A rover's hull breathes through round ports in its 4 mm side walls. Each port needs something behind it that keeps a foam filter mat in place.

- Port: 48 mm across. All positions count from its centre.
- Mat: open-cell foam, 56 mm across and 6 mm thick. It lies against the wall's inner face and is plucked out through the port for washing.
- The wall has four 4 mm holes at the corners of a 48 mm square, for 3.5 × 13 mm tapping screws from outside.
- Air must pass through the mat, and the mat must not be pushed into the hull.
- A folded flange runs past the port, so nothing may reach further than 44 mm from the centre.
- Outdoors: sun, dust and spray. No load but the mat and a hand pressing on it.
- Eight a year.

Eight a year rules out a mould, so the holder is printed. ASA stands up to sunlight.

It is a 62 mm square block, 12 mm thick. Its corners, rounded by 5 mm, reach 42 mm from the centre and clear the flange. A 56 mm recess, 6 mm deep, takes the mat flush with the wall. Below it the throat narrows to 48 mm, which leaves a 4 mm ledge round the mat. A cross of 4 mm bars spans the throat, so a pressing hand cannot push the foam through.

The screws pass 4 mm of wall and bite 9 mm into 2.8 mm pilot holes, so 12 mm of thickness holds them without breaking through. Between recess and pilot holes 4.5 mm of plastic remains.

The block prints on its back: the recess opens upward and needs no supports.

The model, in CadQuery:

```python
"""Port holder. Holds a round port's mat"""

import cadquery as cq

PORT_D = 48
PORT_PITCH = 48
MAT_LAP, MAT_T, DUCT_T = 4, 6, 12  # filter mats and what holds them behind the wall
SLAT_T = 4
TAPPING_PILOT = 2.8

# A block behind the wall, with rounded upright edges
holder = (
    cq.Workplane("XY")
    .box(PORT_D + 14, PORT_D + 14, DUCT_T, centered=(True, True, False))
    .edges("|Z")
    .fillet(5)
    .faces(">Z")
    .workplane()
    .cboreHole(PORT_D, PORT_D + 2 * MAT_LAP, MAT_T)
    .faces(">Z")
    .workplane()
    .rarray(PORT_PITCH, PORT_PITCH, 2, 2)
    .hole(TAPPING_PILOT)
)

# with a cross in its throat for the mat to lie on
slat = cq.Workplane("XY").box(
    PORT_D + MAT_LAP, SLAT_T, DUCT_T - MAT_T, centered=(True, True, False)
)
for turn in (0, 90):
    holder = holder.union(slat.rotate((0, 0, 0), (0, 0, 1), turn))

result = holder
```
